The two halves of our survey aircraft's elevator lie either side of the tail and must move as one. Design the piece that ties them and takes the servo's lever.

All positions are along the hinge line, from the centreline. The halves' inner faces are at 17 mm each side, and each has a bonding hole of 4.1 mm, 35 mm deep. Two bushes with a bore of 4.03 mm sit in plates at 8 to 11 mm each side. The lever sits between the plates, from 1.5 to 7.9 mm on the left, also with a 4.03 mm bore, and is secured by an M3 set screw. The piece has to go in from one side, through bushes and lever. The servo can put 1.08 N m on it, all of that on one half if it jams. Sixty a year.

Since it must slide through two bushes and the lever, it has to be straight and of one diameter. That makes it a plain 4 mm rod. I take drawn 7075-T6 bar, which needs no turning along its length: it is faced to 100 mm, and both ends are chamfered 0.4 mm so that they find the bores.

At that length, 33 mm lies in each elevator half, which leaves 2 mm at the bottom of the hole for glue.

A flat 0.5 mm deep is milled at the middle. The lever's set screw bears on it, so the lever can't creep round and its burr can't jam the rod in a bush. The flat is 15 mm long and centred, so it reaches past a set screw in the lever's middle, stops short of the bushes, and lets the rod go in either way round.

With one half jammed, 1.08 N m gives 86 MPa in the round section and more at the flat, still well within this alloy.

CAD program (FreeCAD, mm):

```python
"""Torque rod. Ties the elevator halves, which are bonded on its ends."""

import FreeCAD as App
import Part
from FreeCAD import Vector

TORQUE_ROD, ROD_FLAT = (4, 100, 35), (15, 0.5)  # diameter, length, depth of the hole in each elevator half; length and depth of its flat
BIG = 400


def block(x0, x1, y0, y1, z0, z1):
    return Part.makeBox(abs(x1 - x0), abs(y1 - y0), abs(z1 - z0), Vector(min(x0, x1), min(y0, y1), min(z0, z1)))


def middle(a, width):
    return a - width / 2, a + width / 2


bar = Part.makeCylinder(TORQUE_ROD[0] / 2, TORQUE_ROD[1], Vector(0, 0, -TORQUE_ROD[1] / 2))
bar = bar.makeChamfer(0.4, [e for e in bar.Edges if isinstance(e.Curve, Part.Circle)])
bar = bar.cut(block(-BIG, BIG, TORQUE_ROD[0] / 2 - ROD_FLAT[1], BIG, *middle(0, ROD_FLAT[0])))

result = bar
Part.show(result)
```
